- Fills the gap between a toy quadcopter's battery and the roof of its bay, so that the cell stays down in falls of 1.5 m. It should also push the door out a little once its screw is undone.
- Datum: the bay's roof, measured downward.
- On the roof stands a fence 2.0 mm high, 15.6 x 19.6 mm inside.
- The cell's upper face lies 8.3 mm below the roof. The cell is a soft pouch, 25 x 42 x 8 mm and 14 g, and it swells with age.
- Door and cell together weigh about 17 g.
- Nothing may press hard on the pouch.
- The part must stay in the bay when the cell is taken out.
- 200,000 a year.

A pouch that swells wants a soft spring with a long stroke, and that is foam. I choose soft polyurethane toward the cell and firm closed-cell polyethylene against the roof, glued together as sheets and then die cut.

The block is 16 x 20 mm, 0.4 over the fence each way, so it is squeezed in and stays without glue. It is 10 mm thick, 4 soft and 6 firm, and closes to 8.3. Only the soft layer gives way noticeably, from 4 mm to 2.3. At roughly 4 kPa that gives 4 kPa x 320 mm² = 1.3 N. The cell weighs 0.14 N, and door and cell 0.17 N, so at rest the pad both holds the cell down and lifts the loose door.

In a fall soft foam alone would fail. When the craft lands on its back from 1.5 m, the cell brings 0.014 kg x 9.81 m/s² x 1.5 m = 0.21 J. Over the 6.3 mm to the fence's edge it takes up, at a mean of some 5 kPa, only 1.6 N x 6.3 mm = 0.01 J, and the pouch would strike that hard edge. That is why the 6 mm against the roof are firm, about 200 kPa at 40%. The firm layer takes up 0.21 J over 320 mm² in 3.6 mm, at a mean of about 180 kPa. The 2.4 mm that are left of it stand out past the 2.0 mm fence, so the pouch stops short of the edge. For that moment it presses the pouch with 0.21 J / 3.6 mm = 58 N on average and, at some 350 kPa, 110 N at the end, spread flat over the pad's face. Drops with charged cells must still show that the pouch bears this.

If the pouch grows by 1 mm, the pad closes to 7.3 and the laminate's soft layer to 1.3. At roughly 10 kPa it then pushes with 3 N, still gently, over its whole face.

The part in CadQuery (millimetres); one block stands for both layers:

```python
"""Top pad. Soft foam on firm, in the fence on the bay's roof: it keeps the cell down on the door and lifts the undone door.

Z = 0 is the free face, toward the cell; the face at Z = 10 lies against the roof.
One block stands for both layers: soft polyurethane up to Z = 4, firm polyethylene above it.
"""

import cadquery as cq

TOP_PAD_W = 16.0
TOP_PAD_L = 20.0
TOP_PAD_T = 10.0
FOAM_R = 0.5
width = TOP_PAD_W
length = TOP_PAD_L
thickness = TOP_PAD_T

foam = (
    cq.Workplane("XY")
    .box(width, length, thickness, centered=(True, True, False))
    .edges("|Z")
    .fillet(FOAM_R)
)

result = foam
```
